Children may put fingers under an open powered drawer, where a toothed rack runs. The rack needs a cover that travels with it. Datum: deck's upper face, z up, x from the rack's middle.

- The rack is 12 mm square and runs from y = -90 to 232, teeth down. It hangs under a steel tray whose underside is at z = 44.
- M3 screws come down through the tray into the rack at y = -82, 65 and 212.
- A fixed pinion, 4 mm wide, reaches up to z = 33 in the middle. Its hub, beside it, reaches z = 25.
- A fixed sill leaves a passage of x ±10 with its floor at z = 27, and the cover should fill most of it.
- A 5.6 mm finger probe must not reach the teeth from below.
- 3,000 a year.

Only the pinion may reach the teeth. It is 4 mm wide and the probe 5.6, so a slot of 5 mm lets one in with 0.5 mm to spare on each side and stops the other from passing. A slot of 5.5 mm would stop it too, but the probe's round tip would dip 2.3 mm into it and touch the teeth, which start 1.8 mm up. In the 5 mm slot the tip dips 1.5 mm and stops 0.3 mm short of the teeth. The slot may not come out wider than 5.2 mm, where the dip nears 1.8 mm.

The section is the same over the whole length, so the guard is a slotted square tube of extruded 6063-T6, sawn to 322 mm. It measures 15 mm outside with 1.2 mm walls. The inside is 12.6 mm, and the rack slides in from the end with 0.3 mm a side.

The tube's roof is clamped between tray and rack by the rack's own screws, through three 3.4 mm holes. It needs no fastener of its own. Its underside lies at z = 29, 4 mm above the pinion's hub and 2 mm above the floor of the sill's passage. In the sill's passage it leaves 2.5 mm on each side, again too little for the probe.

CAD program (CadQuery, mm):

```python
"""Rack guard. Square tube round the rack, held by the rack's screws; the pinion reaches in through the slot along its underside."""

import cadquery as cq

CLEAR = {3: 3.4, 4: 4.5, 5: 5.5, 6: 6.6, 10: 11}  # ISO 273 medium
TRAY_UP = 44
RACK_YS = (-90, 232)
RACK_SCREW_YS = (-82, 65, 212)
GUARD, GUARD_T, GUARD_SLOT = 15, 1.2, 5  # a 5.6 probe's round tip dips 1.5 into the slot; the teeth start 1.8 up

GUARD_Z = TRAY_UP - GUARD / 2
length = RACK_YS[1] - RACK_YS[0]

slot = cq.Workplane("XY", origin=(0, RACK_YS[0], 0)).box(
    GUARD_SLOT, length, GUARD_Z, centered=(True, False, False)
)

guard = (
    cq.Workplane("XZ", origin=(0, RACK_YS[1], GUARD_Z))
    .rect(GUARD, GUARD)
    .rect(GUARD - 2 * GUARD_T, GUARD - 2 * GUARD_T)
    .extrude(length)
    .cut(slot)
    .faces(">Z")
    .workplane(origin=(0, 0, TRAY_UP))
    .pushPoints([(0, y) for y in RACK_SCREW_YS])
    .hole(CLEAR[3])
)

result = guard
```
